This contact presses on the rim of a 20 mm CR2032 cell in a handheld game and brings its plus pole to the circuit board. From the cell's centre, with heights down from the board's underside, the can's upper edge is at 1.2 mm; the cell is pushed up into a 20.3 mm well from below and must move the contact aside by itself. Beside the well, toward −y, there is 2.6 mm of height under the board, and a slot 4.5 mm wide, from y=−8.2 to −12.1, goes deeper, down to the battery door at 4 mm. The board has 1.2 mm holes at (2.5, −14.15) and (−9.1, −12.3). Two are fitted to each game, 200,000 a year.

The rim is pressed from the side, so the spring stands on edge. A strip of stainless spring steel 301, 0.25 mm thick, is bent into a U: an 11.5 mm base, a short back, and a leaf 8.5 mm long that returns along the cell. A progressive die cuts and bends it, and it is nickel plated.

Legs on the base and on the back enter the two holes. They stand one on each side of the point of contact, nearly 12 mm apart, so play in the holes turns the part very little before it is soldered.

The leaf tapers from 1.8 to 1 mm in height, which spreads the bending, and runs 0.2 mm below the board so that it can move. At its end a lip 2.5 mm wide slopes away from the cell at 40° and down into the slot. A rising cell meets this slope and pushes the leaf aside. The program draws the leaf as it sits against the cell, at 3° to the base. The die must bend it 7° further toward the cell, to 10°, or it would hardly press at all. With that I estimate 0.9 N on the rim, to be tested.

The part in OpenSCAD (millimetres):

```openscad
// Plus contact, as it sits against the cell; free, its leaf is bent 7 degrees further. Its origin is on the board's underside, at the root of the leaf.

$fn = 96;

LEAF_T = 0.25;
LEAF_R = 1;
LEG_W = 1;
LEG_L = 1.4;
NECK_L = 0.5;
PLUS_BASE = 11.5;
PLUS_BACK = 1.5;
PLUS_NECK = 1;
PLUS_W = 2;
// the leaf tapers, and is PLUS_GAP clear of the board
PLUS_ARM = 8.5;
PLUS_TIP_W = 1;
PLUS_GAP = 0.2;
PLUS_ANGLE = 3;
// the lip ends outside the well even with the leaf free
LEAD_W = 2.5;
LEAD_L = 1.9;
LEAD_ANGLE = 40;
BEND_R = LEAF_R + LEAF_T / 2;
OUTER_R = LEAF_R + LEAF_T;
BASE_END = [PLUS_BASE - PLUS_NECK, -PLUS_BACK - 2 * BEND_R]; // from the root of the plus leaf, as are its legs
PLUS_LEGS = [[BASE_END[0] - LEG_W, BASE_END[1]], [-PLUS_NECK - BEND_R, BASE_END[1] / 2]]; // one on each side of the point of contact
eps = 0.01;

// Point at a distance and direction (degrees) from a center.
function polar(center, radius, angle) = center + radius * [cos(angle), sin(angle)];

// Points along an arc, both ends included.
function arc(center, radius, start, end) =
    let (n = ceil(abs(end - start) * $fn / 360))
    [for (i = [0:n]) polar(center, radius, start + (end - start) * i / n)];

tip = -PLUS_GAP - PLUS_TIP_W;

module leaf() {
    rotate([90, 0, 0])
        linear_extrude(LEAF_T, center = true)
            polygon([
                [-eps, -PLUS_W], [0, -PLUS_W], [PLUS_ARM - LEAD_W, tip], [PLUS_ARM, tip],
                [PLUS_ARM, -PLUS_GAP], [-eps, -PLUS_GAP]
            ]);
    lead();
}

// lead-in for the cell
module lead() {
    bend = [-BEND_R, tip - LEAF_T];
    translate([PLUS_ARM - LEAD_W, 0, 0])
        rotate([90, 0, 90])
            linear_extrude(LEAD_W)
                polygon(concat(
                    [[LEAF_T / 2, tip + eps]],
                    arc(bend, OUTER_R, 0, -LEAD_ANGLE),
                    [for (r = [OUTER_R, LEAF_R])
                        polar(polar(bend, r, -LEAD_ANGLE), LEAD_L, -90 - LEAD_ANGLE)],
                    arc(bend, LEAF_R, -LEAD_ANGLE, 0),
                    [[-LEAF_T / 2, tip + eps]]
                ));
}

// centers of the bends from the base to the back, from the back to the neck, and at the root of the leaf
base_bend = [-PLUS_NECK, BASE_END[1] + BEND_R];
neck_bend = [-PLUS_NECK, -BEND_R];
root_bend = [0, BEND_R];

module strip() {
    difference() {
        translate([0, 0, -PLUS_W])
            linear_extrude(PLUS_W)
                polygon(concat(
                    [BASE_END - [0, LEAF_T / 2]],
                    arc(base_bend, OUTER_R, 270, 180),
                    arc(neck_bend, OUTER_R, 180, 90),
                    arc(root_bend, LEAF_R, -90, -90 + PLUS_ANGLE),
                    arc(root_bend, OUTER_R, -90 + PLUS_ANGLE, -90),
                    arc(neck_bend, LEAF_R, 90, 180),
                    arc(base_bend, LEAF_R, 180, 270),
                    [BASE_END + [0, LEAF_T / 2]]
                ));
        translate([-NECK_L, -PLUS_NECK / 2, -PLUS_GAP])
            cube([PLUS_NECK, PLUS_NECK, PLUS_GAP + eps]);
    }
}

module leg(length, width) {
    translate([-length / 2, -width / 2, -eps])
        cube([length, width, LEG_L + eps]);
}

union() {
    strip();
    translate(root_bend)
        rotate(PLUS_ANGLE)
            translate(-root_bend)
                leaf();
    translate(PLUS_LEGS[0]) leg(LEG_W, LEAF_T);
    translate(PLUS_LEGS[1]) leg(LEAF_T, LEG_W);
}
```
